Service staff reach the guide rails of a laser cutter through an opening in each side of its cabinet, 814 × 179 mm, and each needs a door that lifts right off. The datum is the middle of the opening's lower edge, on the cabinet's outer skin. The door stands on two pins, with 5 mm spigots, whose sockets lie 373 mm either side and 11 mm behind the skin; the pins keep a 2 mm gap. Stops wait 20 mm behind the skin. Two clip-in spring latches need openings 21 × 35 mm, centred 280 mm either side and 149 mm up, and catch above. A safety switch in the middle, 159 mm up, must be pressed to 1.5 mm behind the skin. 600 a year.

The door is a shallow pan in 1.5 mm DC01: a face of 810 × 175 mm with a 20 mm flange on all four sides. That leaves a 2 mm gap all round. The flanges reach exactly to the stops, so the face ends flush with the cabinet, and they stiffen a sheet that would otherwise flap.

The sheet's thickness also suits the switch, because the back of the face then lies 1.5 mm behind the skin and presses the plunger directly. No striker is needed.

Two 5.2 mm holes in the lower flange take the pins' spigots, which are welded in before powder coating. Two openings in the face take the latches from outside.

Everything is laser cut in the flat and folded on a brake; the corners stay open. It weighs about 2.1 kg, light enough to lift off with two hands.

The part in CadQuery (millimetres):

```python
"""Top door.

The origin is the middle of the door's own lower edge, on its outer face: 2 mm above the brief's datum.
x runs along the door, y up and z out of the cabinet.
"""

import cadquery as cq

SIDES = (1, -1)  # the signs of x either side of the middle
SKIN = 1.5
BEND = 2 * SKIN  # outside radius of a bend
DOOR_DEEP = 20
PIN_DEEP = 11
TOP_DOOR = (810, 175)
SLIDE_INSET = 28
SLIDE_HOLE = (21, 35)
PIN_INSET = 32
LATCH_PITCH = 560


def channel(plane, width, length):
    """A sheet with a flange bent back along two opposite edges, centred on the door."""
    flange, flat = DOOR_DEEP - BEND, width - 2 * BEND
    return (
        cq.Workplane(plane, origin=(0, TOP_DOOR[1] / 2, 0))
        .moveTo(-width / 2, -DOOR_DEEP)
        .vLine(flange)
        .tangentArcPoint((BEND, BEND))
        .hLine(flat)
        .tangentArcPoint((BEND, -BEND))
        .vLine(-flange)
        .hLine(-SKIN)
        .vLine(flange)
        .tangentArcPoint((-SKIN, SKIN))
        .hLine(-flat)
        .tangentArcPoint((-SKIN, -SKIN))
        .vLine(-flange)
        .close()
        .extrude(length / 2, both=True)
    )


# Each pair of flanges stops short of the other pair's bends, which leaves the corners open
door = channel("XZ", TOP_DOOR[0], TOP_DOOR[1] - 2 * BEND).union(
    channel("YZ", TOP_DOOR[1], TOP_DOOR[0] - 2 * BEND)
)

latches = (
    cq.Workplane("XY")
    .pushPoints([(s * LATCH_PITCH / 2, TOP_DOOR[1] - SLIDE_INSET) for s in SIDES])
    .rect(*SLIDE_HOLE)
    .extrude(-SKIN)
    .edges("|Z")
    .fillet(1)
)

door_pins = (
    cq.Workplane("XZ")
    .pushPoints([(s * (TOP_DOOR[0] / 2 - PIN_INSET), -PIN_DEEP) for s in SIDES])
    .circle(5.2 / 2)
    .extrude(-SKIN)
)

result = door.cut(latches).cut(door_pins)
```
